- Joins the two plates of a costume handcuff at the free end of the cheek, sets their distance there, and is the pivot of the swinging bow.
- Plates: 1.21 mm thick, each with a 4.0 mm hole, inner faces 5.24 mm apart.
- Between them, from the back: shim ring 1 mm, bow 3.04 mm, shim ring 1 mm. All three have 6.0 mm bores and must turn freely.
- Load: 76 N across the pivot, when the shut bow is pushed outward with 150 N.
- It must stand fast in the back plate while the other parts are dropped over it.
- Both ends are seen and touched; sweat.
- 400,000 a year.

The stack is 1 + 3.04 + 1 = 5.04 mm, so a pillar 5.24 mm long between two shoulders leaves 0.2 mm of end play however hard the ends are set. At 5.85 mm diameter it has 0.15 mm of play in the bores.

The tails are 3.85 mm, which leaves shoulders 1.0 mm wide to bear on the plates. Strength does not decide this: 76 N over one tail's 11.6 mm² is under 7 MPa.

It is cold-headed from C10C wire with two straight tails, which suits a turned shape without undercuts. The back tail is spun over first, into a 6.5 mm domed head, so the rivet stands by itself during assembly. The front one becomes a 5.6 mm head, 1 mm high. Bright zinc plating survives the spinning, where chrome would flake.

CAD program (FreeCAD, mm):

```python
"""Bow rivet."""

import math

import FreeCAD as App
import Part
from FreeCAD import Vector

SHEET = 1.21  # 18 gauge: plates and levers
THICK = 3.04  # 11 gauge, cold-rolled to 0.06 either way: bow
SHIM_BORE = 6
SHIM = 1
PLAY = 0.15
BOW_PLAY = 0.2
GAP = THICK + 2 * SHIM + BOW_PLAY  # between the plates
ROOF = SHEET + GAP
FACE = 2 * SHEET + GAP
BOW_TAIL_HOLE = 4
HEAD_HIGH = 1.1
HEAD_RIM = 0.25
BOW_HEAD = 6.5
HEADED_R = 0.15
SET_HIGH = 1
BOW_SET = 5.6
BOW_HOLE = SHIM_BORE

tail = (BOW_TAIL_HOLE - PLAY) / 2
step = (BOW_HOLE - PLAY) / 2
r = BOW_SET / 2
dome = HEAD_HIGH - HEAD_RIM
dome_r = ((BOW_HEAD / 2) ** 2 + dome**2) / (2 * dome)
half = math.asin(BOW_HEAD / 2 / dome_r) / 2  # to the middle of the dome's arc
bend = HEADED_R * (1 - math.sqrt(0.5))  # to the middle of a headed corner's arc


def arc(*points):
    return Part.Arc(*[Vector(x, 0, z) for x, z in points]).toShape()


def lines(*points):
    return Part.makePolygon([Vector(x, 0, z) for x, z in points])


# A rivet from the back head up: a tail, a step, and a tail with its front head.
profile = Part.Wire(
    [
        arc(
            (0, -HEAD_HIGH),
            (dome_r * math.sin(half), dome_r * (1 - math.cos(half)) - HEAD_HIGH),
            (BOW_HEAD / 2, -HEAD_RIM),
        ),
        lines(
            (BOW_HEAD / 2, -HEAD_RIM),
            (BOW_HEAD / 2, 0),
            (tail, 0),
            (tail, SHEET - HEADED_R),
        ),
        arc(
            (tail, SHEET - HEADED_R),
            (tail + bend, SHEET - bend),
            (tail + HEADED_R, SHEET),
        ),
        lines(
            (tail + HEADED_R, SHEET),
            (step, SHEET),
            (step, ROOF),
            (tail + HEADED_R, ROOF),
        ),
        arc(
            (tail + HEADED_R, ROOF),
            (tail + bend, ROOF + bend),
            (tail, ROOF + HEADED_R),
        ),
        lines(
            (tail, ROOF + HEADED_R),
            (tail, FACE),
            (r, FACE),
            (r, FACE + SET_HIGH / 2),
            (r - SET_HIGH, FACE + SET_HIGH),
            (0, FACE + SET_HIGH),
            (0, -HEAD_HIGH),
        ),
    ]
)
rivet = Part.Face(profile).revolve(Vector(0, 0, 0), Vector(0, 0, 1), 360)

# The shoulder of the front head
shoulder = [
    e
    for e in rivet.Edges
    if not e.Degenerated
    and isinstance(e.Curve, Part.Circle)
    and abs(e.Curve.Center.z - (FACE + SET_HIGH / 2)) < 1e-3
]
result = rivet.makeFillet(SET_HIGH / 2, shoulder)
Part.show(result)
```
